- Ends the swing of a robot's elbow by striking a polyurethane buffer on the upper arm, from either side.
- Datum: the elbow's axis and the housing face at right angles to it.
- The stop sits on a flat pad of that aluminium face. The pad runs outward to radius 145 and narrows to a round end about 24 mm wide. It is solid for at least 30 mm behind. Nearer the axis, the reducer's round flange reaches radius 92 and stands 20 mm off the face.
- The buffer is 50 mm in diameter, centred at radius 120, and fills the space from 9 to 45 mm off the face. The arm's steel collar begins at 45 mm, and the stop must pass over it.
- A crash gives 2.85 kN m, or 24 kN at the buffer.
- It must be replaceable. 1,500 a year.

A plain block does this job: 50 mm along the radius, 26 wide and 44 high, milled from bright S235 bar. It spans radius 94 to 144, and clears the reducer's flange by 2 mm and the collar by 1 mm. As they touch, the buffer's middle is 25 + 13 = 38 mm to the side of the block's, and so √(120² − 38²) = 114 mm out along it. The block meets the buffer across all but 5 mm of its width.

The blow is square to the block's side, so its lever is that 114 mm, and its force 2.85 / 0.114 = 25 kN, a little over the 24 kN at radius 120. It lands about 26.5 mm above the face and tries to tip the block over its edge, 13 mm from the middle. That is 25 kN × 26.5 / 13 = 51 kN, shared by two M10 screws at radii 105 and 133. Class 12.9 screws stand about 56 kN each. Their heads are sunk 11 mm deep, so nothing stands out.

The screws have clearance, so a 10 mm hardened dowel between them takes the shear: 25 kN / 78.5 mm² = 318 MPa if friction gives no help. Its hole is reamed 16 mm deep from below.

The model, in CadQuery:

```python
"""Elbow stop."""

from math import radians, tan
import cadquery as cq

LEAD = 0.5  # lead-in chamfers
CLEAR = {10: 11}
DRILL_POINT = 140
LARGE_DOWEL = dict(d=10, deep=16)
STOP = dict(inner=94, outer=144, wide=26, high=44, seat=33, screws=(105, 133), dowel=119)

# stop block with its counterbored screw holes
stop = (
    cq.Workplane("XY", origin=((STOP["outer"] + STOP["inner"]) / 2, 0, 0))
    .box(STOP["outer"] - STOP["inner"], STOP["wide"], STOP["high"], centered=(True, True, False))
    .faces(">Z")
    .workplane(origin=(0, 0, 0))
    .pushPoints([(r, 0) for r in STOP["screws"]])
    .cboreHole(CLEAR[10], 17.5, STOP["high"] - STOP["seat"])
)

# reamed dowel hole, from below
r = LARGE_DOWEL["d"] / 2
drill = r - 0.15 / 2
deep = LARGE_DOWEL["deep"] + 1
dowel_hole = (
    cq.Workplane("XZ", origin=(STOP["dowel"], 0, 0))
    .polyline([
        (0, 0),
        (r + LEAD, 0),
        (r, LEAD),
        (r, deep),
        (drill, deep),
        (0, deep + drill / tan(radians(DRILL_POINT / 2))),
    ])
    .close()
    .revolve(360, (0, 0), (0, 1))
)

result = stop.cut(dowel_hole)
```
